In a depth probe, a 6 mm pin slides up and pushes a gauge. We need the housing for the pin's spring, which must also limit the pin's travel to 9.5 mm, so that the gauge never bottoms. 40 a year.

Datum is the underside of a crossbar, with the housing below it. A gauge holder comes down through the bar with an M14 x 1 spigot that projects 10 mm; holder and housing together must clamp the bar. The spring, 10 mm in outside diameter, sits between the spigot's end and a clip on the pin.

The pin has two clips, 11 mm across, with 17.5 mm between their facing sides. At rest the upper clip's underside is 26 mm below the datum. Guide bushes lower down keep the pin straight, so nothing here may touch it.

A blocked hole pushes up with about 40 N. Neighbours stand 14 mm from the axis.

One inner floor can do both jobs. The upper clip rests on it, and the lower clip meets it from below. With 17.5 mm between the clips and 9.5 mm of travel, the floor must be 8 mm thick. Its top is 26 mm below the crossbar, so the body is 34 mm long.

The pin's hole is 7.5 mm, which leaves 0.75 mm all round a 6 mm pin, yet an 11 mm clip cannot pass. 40 N on that floor is nothing.

Above it the bore is 13 mm, the core size of M14 x 1. It clears clip and spring, and the top 14 mm is threaded, more than the spigot's 10 mm, so the body pulls up tight against the bar.

The outside is 26 mm, 1 mm short of the neighbours. Turned from 6061 bar, with bore and thread cut in one chucking so that they run true.

The model, in build123d:

```python
"""Probe body. Hangs from z = 0; it houses the pin's spring, and its floor is the pin's stop both ways."""

from build123d import *

LEAD_IN = 0.5
CUP_D = 26
CUP_L = 34
CUP_THREAD = 14
CUP_PITCH = 1
CUP_FLOOR, CUP_HOLE = 8, 7.5  # the pin passes the floor without touching it
CENTRE = [(0, 0)]
DOWN = (Align.CENTER, Align.CENTER, Align.MAX)
CUT = Mode.SUBTRACT


def on_face(face, at, spots):
    axis = "XYZ".index(face[1])
    normal = [float(face[0] + "1") * (k == axis) for k in range(3)]
    across = (1, 0, 0) if axis else (0, 1, 0)
    return Locations(*[Plane((*s[:axis], at, *s[axis:]), across, normal).location for s in spots])


def drill(face, at, spots, d, depth):
    with on_face(face, at, spots):
        Cylinder(d / 2, depth, align=DOWN, mode=CUT)


def rims(piece, d):
    return [e for e in piece.edges().filter_by(GeomType.CIRCLE) if abs(e.radius - d / 2) < 0.001]


with BuildPart() as piece:
    Cylinder(CUP_D / 2, CUP_L, align=DOWN)
    chamfer(rims(piece, CUP_D), LEAD_IN)
    drill("-Z", -CUP_L, CENTRE, CUP_HOLE, CUP_L)
    drill("+Z", 0, CENTRE, CUP_THREAD - CUP_PITCH, CUP_L - CUP_FLOOR)
    drill("+Z", 0, CENTRE, CUP_THREAD, CUP_THREAD)

result = piece.part
```
